- Dry equipment box in the bow of a rescue buoy, open toward a hatch; 1,000 a year.
- Datum: centre of the mouth, x along its length, z into the hull.
- It enters a 222 x 92 mm opening (corner radius 20) and rests on the hull's seat at z = 3.5. Rigid foam is poured round it. Depth available: 130 mm.
- Two circuit boards fed from lithium packs: 64 x 56 at x = 38 and 100 x 42 at x = -48, with M3 holes 4 mm in from their edges.
- A receiver 32 mm across at x = 88 needs the deep end. An upright aerial 80 mm long goes on the forward wall. Both need a clear radio path.
- Two 25 mm conduits (bore 22) meet the aft corners at z = 71, 41 degrees off the fore-and-aft line.
- Four 17 mm lead ways meet the long walls at x = ±50, z = 62.
- In a hard landing the hatch cover presses on the mouth's rim with up to 10 kN.

Radio has to pass and lithium-fed boards sit inside, so I choose flame-retardant ABS. Eight board posts in a deep box make it an injection moulding.

The walls are 2 mm thick and lean in by 1 degree, so the long core draws out; the foam backs them afterwards. The box is 118 mm deep, which takes the upright aerial. A flange 3.5 mm thick reaches 3 mm beyond the opening and rests on the hull's seat. The landing load squeezes it against the seat and does not hang on the thin walls.

The boards go under the roof on posts 8 mm across and 6 mm high, each with a 4 mm hole for a melted-in M3 insert. That leaves the space toward the hatch free for plugs and hands. The conduit and lead holes lie across the mould's draw. Drilling them in a jig, 22 and 17 mm wide, saves six side cores.

CAD program (CadQuery, mm):

```python
"""Tub. It lines the hatch's well, and is foamed in."""

import cadquery as cq

SIDES = (-1, 1)
JET_X, MID = 315, 85  # the jets' axes, in the hull's coordinates; the hull's mould parts at their height
DIMPLE_X = 50
CHANNEL_D = 17
CONDUIT_D, CONDUIT_WALL, CONDUIT_Y, CONDUIT_L = 25, 1.5, 318, 321  # from the battery well in each of the hull's legs to the tub
HATCH_Y = 600
SEAT_Z = 17
OPENING_L, OPENING_W, OPENING_R = 222, 92, 20
TRACK_DEEP = 0.5
TUB_WALL, TUB_GAP, TUB_DRAFT, TUB_H, TUB_FLANGE = 2, 0.5, 1, 118, (3, 3.5)
TRACK_Z = SEAT_Z + TRACK_DEEP
TUB_Z = TRACK_Z - TUB_FLANGE[1]
ROOF_Z = TUB_H - TUB_WALL
LEAD_Z = 62  # where the leads of lamps, button and socket enter the tub
BOARD_EDGE = 4
POST_D = 8
POST_H = 6
POWER_AT, POWER_SIZE = (38, 0), (64, 56)
CONTROL_AT, CONTROL_SIZE = (-48, 0), (100, 42)
BOARD_Z = ROOF_Z - POST_H


def round_opening(more):
    """An outline so far outside the hatch opening."""
    return cq.Sketch().rect(OPENING_L + 2 * more, OPENING_W + 2 * more).vertices().fillet(OPENING_R + more)


def conduit_place(side):
    """From the well in a leg, along z, square at the tub's aft corner; in the tub's coordinates."""
    start = cq.Vector(side * JET_X, CONDUIT_Y - HATCH_Y, MID - TUB_Z)
    corner = cq.Vector(side * (OPENING_L / 2 - OPENING_R), OPENING_R - OPENING_W / 2, MID - TUB_Z)
    return cq.Plane(origin=start, xDir=(0, 0, 1), normal=corner - start)


def board_holes(size):
    return [(x * (size[0] / 2 - BOARD_EDGE), y * (size[1] / 2 - BOARD_EDGE)) for x in (-1, 1) for y in (-1, 1)]


BOARD_SCREWS = [(at[0] + x, at[1] + y) for at, size in ((POWER_AT, POWER_SIZE), (CONTROL_AT, CONTROL_SIZE)) for x, y in board_holes(size)]


def tub_form(inset):
    """The tub without its flange."""
    return (
        cq.Workplane("XY")
        .placeSketch(round_opening(-TUB_GAP - inset))
        .extrude(TUB_H - inset, taper=TUB_DRAFT)
        .faces(">Z")
        .edges()
        .fillet(4 - inset)
    )


outside, room = tub_form(0), tub_form(TUB_WALL)
tub = (
    cq.Workplane("XY")
    .placeSketch(round_opening(TUB_FLANGE[0]))
    .extrude(TUB_FLANGE[1], taper=1)
    .union(outside)
    .cut(room)
)

# posts for the boards' inserts
post = cq.Solid.makeCone(POST_D / 2 - 0.1, POST_D / 2, POST_H)
screws = cq.Workplane("XY", origin=(0, 0, BOARD_Z)).pushPoints(BOARD_SCREWS)
tub = tub.union(screws.eachpoint(lambda at: post.moved(at), True))
tub = tub.cut(screws.circle(2).extrude(POST_H))

# holes for the leads, through both long walls
tub = tub.cut(
    cq.Workplane("XZ", origin=(0, 0, LEAD_Z))
    .pushPoints([(side * DIMPLE_X, 0) for side in SIDES])
    .circle(CHANNEL_D / 2)
    .extrude(OPENING_W, both=True)
)

# holes for the conduits, in the aft corners
bore = CONDUIT_D - 2 * CONDUIT_WALL
for side in SIDES:
    tub = tub.cut(
        cq.Workplane(conduit_place(side))
        .workplane(offset=CONDUIT_L)
        .circle(bore / 2)
        .extrude(bore, both=True)
    )

result = tub
```
